- Carries five lamp ballasts on the right side of a robot's tower, and forms the cover that people see and touch there.
- Datum: midway between the posts; y forward, heights from the floor.
- Posts: 40 mm wide, centred at y = ±400. M8 nuts slide in them to any height. Spacers 12.5 mm long, 16 mm across, stand between posts and part.
- Ballasts: 60 by 235 by 34 mm, 0.6 kg each, upright on the inner side. Centres at y = -260, -140, -20, 100 and 220, height 1,595. Each has M4 fixings 20 mm either side of its centre, 128 above and below.
- They run on 120 V and get warm. An earth lead arrives beside the front post at about 1,330.
- Room: below 1,830, and up to 80 mm outside the posts.
- Braking at 3.5 m/s². 20 a year.

The ballasts weigh 3 kg together, so the panel needs stiffness over its 800 mm span more than strength. A shallow tray gives that: 1.5 mm 5052, laser-cut and folded in on all four sides, 840 by 505 mm and 13.5 mm deep. It covers both posts to their outer edges.

- **Depth:** with 12.5 mm spacers behind the sheet, the folds end 0.5 mm from the posts. They hide the spacers and don't touch.
- **Corners:** the folds stop short of each other, so there is nothing to weld.
- **Mounting:** four 9 mm holes at y = ±400, 444 mm apart in height, for M8 screws into the posts.
- **Ballasts:** twenty 4.5 mm holes.
- **Air:** 39 vents of 5 mm in each upright fold. The back is open.
- **Earth:** a 5 mm hole for a pressed-in stud, near the front post and 37.5 mm above the lower edge, since the sheet could become live.

It is powder-coated after the earth stud is pressed in. The stud's thread and a 15 mm circle round it on the inner side are masked, because the lug's toothed washer must bear on bare metal.

CAD program (FreeCAD, mm):

```python
"""Ballast panel. The outer face lies on z = 0; x runs rearward and y up from the panel's middle, which is 1,502.5 mm above the floor."""

import FreeCAD as App
import Part
from FreeCAD import Vector

PROFILE = 40
HALF = PROFILE / 2
POST_Y = 400
END_Y = POST_Y + HALF
PANEL_Z = 1250
PANEL_H = 505
PANEL_DEPTH = 13.5
PANEL_T = 1.5
PANEL_SCREWS = [(y, z) for y in (-POST_Y, POST_Y) for z in (-222, 222)]
PANEL_EARTH = (-340, -215)
VENT_D, VENT_PITCH, VENTS = 5, 12.5, 39
BALLAST_Y = [-260 + 120 * k for k in range(5)]
BALLAST_Z = 1595
BALLAST_HOLES = [(x, y) for x in (-20, 20) for y in (-128, 128)]


def rounded_block(width, length, bottom, top, r):
    """A block centred on the z axis, its two lower edges along y rounded."""
    block = Part.makeBox(width, length, top - bottom, Vector(-width / 2, -length / 2, bottom))
    edges = [
        e for e in block.Edges
        if abs(e.CenterOfMass.z - bottom) < 1e-6 and abs(abs(e.CenterOfMass.x) - width / 2) < 1e-6
    ]
    return block.makeFillet(r, edges)


def channel(width, height, t, length):
    """A U of these outside sizes that stands on z = 0 and runs along y."""
    outside = rounded_block(width, length, 0, height, 2 * t)
    inside = rounded_block(width - 2 * t, length, t, height, t)
    return outside.cut(inside)


def moved(points, by):
    return [(x + by[0], y + by[1]) for x, y in points]


def hole(point, r):
    """A cutter through the sheet at this point of the panel."""
    return Part.makeCylinder(r, PANEL_T + 2, Vector(point[0], point[1], -1))


t = PANEL_T
ends = channel(2 * END_Y, PANEL_DEPTH, t, PANEL_H - 4 * t - 2)
sides = channel(PANEL_H, PANEL_DEPTH, t, 2 * END_Y - 4 * t - 2)
sides = sides.rotated(Vector(0, 0, 0), Vector(0, 0, 1), 90)
panel = ends.fuse(sides).removeSplitter()

cutters = [
    Part.makeCylinder(
        VENT_D / 2,
        2 * END_Y + 2,
        Vector(-END_Y - 1, (k - (VENTS - 1) / 2) * VENT_PITCH, 9),
        Vector(1, 0, 0),
    )
    for k in range(VENTS)
]
cutters += [hole(p, 4.5) for p in PANEL_SCREWS]
for y in BALLAST_Y:
    cutters += [hole(p, 2.25) for p in moved(BALLAST_HOLES, (-y, BALLAST_Z - PANEL_Z - PANEL_H / 2))]
cutters.append(hole(PANEL_EARTH, 2.5))

result = panel.cut(cutters)
Part.show(result)
```
